Sixteen coil ends have to become two phases and meet a four-core cable, inside the rear end of a small motor. Positions are from the shaft's axis, seen from the motor's rear, with +y up toward the cable and +x to the right.

For the coil on +x, the 0.7 mm wires stand at (19.7, 4.1) and (20.5, -7.8) mm; the other seven coils repeat this every 45°. Alternate coils belong to one phase, in series with alternating polarity, at 4 A. All eight are wound alike, so within a phase finish joins finish and start joins start. The part rests on an insulator that has four 1.2 mm posts, at (18.65, -3.8) mm turned by 0, 135, 180 and 315°.

A round hub, 36.3 mm across, fills the middle. The cap's wall comes as near as 24.4 mm. On +y the wall has an opening 11.6 mm wide, and outside it there is room up to 33.8 mm from the axis. The cable's 0.5 mm² cores must be soldered out there, with the cap in place. There is 3.1 mm of height. It sits in the winding's heat. 20,000 a year.

A circuit board replaces ten hand-made wire joints, six between coils and four to the cable, with holes in known places. It is 1.2 mm FR4, of a high-temperature grade because it lies against the winding, etched on both sides and routed to shape.

The ring has a 37 mm bore, 0.35 mm clear of the hub, and its eight flats lie 23.9 mm from the axis, 0.5 mm inside the nearest wall. Sixteen 1 mm holes take the 0.7 mm wires.

Toward the cable, a tab 10.4 mm wide passes the 11.6 mm opening and ends at 33.3 mm. Its corners are cut by 2.7 mm. Four 1.2 mm holes for the cable's cores stand in two rows, at 31.6 and 29.4 mm, which keeps neighbouring joints at least 2.5 mm apart on so narrow a tab.

Four notches, 1.6 mm wide and open to the bore, fit round the posts with 0.2 mm a side and stop the board from turning.

The model, in OpenSCAD:

```openscad
// Connection board.

$fn = 96;

POLES = 8;
POLE_STEP = 360 / POLES;
POST_AT = [18.65, -3.8];  // along and across its pole
POST_POLES = [0, 135, 180, 315];
WIRE_PITCH = 0.74;  // over the enamel
LAYERS = 6;
FIRST_ROW = 20.5;  // from the axis
FIRST_LAYER = 4.1;  // from the pole's middle
COIL_START = [19.7, FIRST_LAYER];
COIL_FINISH = [FIRST_ROW, -FIRST_LAYER - (LAYERS - 1) * WIRE_PITCH];
BOARD_T = 1.2;
BOARD_APOTHEM = 23.9;
BOARD_CORNER_R = 2;
BOARD_BORE = 37;
TAB_W = 10.4;
TAB_TOP = 33.3;
TAB_CHAMFER = 2.7;
TAB_ROOT_R = 0.5;
POST_NOTCH_W = 1.6;
POST_NOTCH_L = 2;  // between the centres of its ends
COIL_HOLE_D = 1;
CORE_HOLE_D = 1.2;
CORE_PADS = [
    [-1.25, 31.6],  // A+
    [1.25, 31.6],   // A-
    [-3.6, 29.4],   // B+
    [3.6, 29.4],    // B-
];

module octagon(apothem, radius) {
    offset(r = radius)
        rotate(POLE_STEP / 2)
            circle(r = (apothem - radius) / cos(POLE_STEP / 2), $fn = POLES);
}

module tab() {
    polygon([
        [TAB_W / 2, 0],
        [TAB_W / 2, TAB_TOP - TAB_CHAMFER],
        [TAB_W / 2 - TAB_CHAMFER, TAB_TOP],
        [-TAB_W / 2 + TAB_CHAMFER, TAB_TOP],
        [-TAB_W / 2, TAB_TOP - TAB_CHAMFER],
        [-TAB_W / 2, 0],
    ]);
}

module post_notch() {
    post_r = norm(POST_AT);
    post_angle = atan2(POST_AT[1], POST_AT[0]);
    rotate(post_angle)
        hull()
            for (x = [post_r - POST_NOTCH_L, post_r])
                translate([x, 0])
                    circle(d = POST_NOTCH_W);
}

module board_sketch() {
    difference() {
        // round the inner corners at the tab's root
        offset(r = -TAB_ROOT_R)
            offset(delta = TAB_ROOT_R)
                union() {
                    octagon(BOARD_APOTHEM, BOARD_CORNER_R);
                    tab();
                }
        circle(d = BOARD_BORE, $fn = 192);
        for (angle = POST_POLES)
            rotate(angle)
                post_notch();
    }
}

linear_extrude(height = BOARD_T)
    difference() {
        board_sketch();
        for (k = [0 : POLES - 1], point = [COIL_START, COIL_FINISH])
            rotate(k * POLE_STEP)
                translate(point)
                    circle(d = COIL_HOLE_D);
        for (point = CORE_PADS)
            translate(point)
                circle(d = CORE_HOLE_D);
    }
```
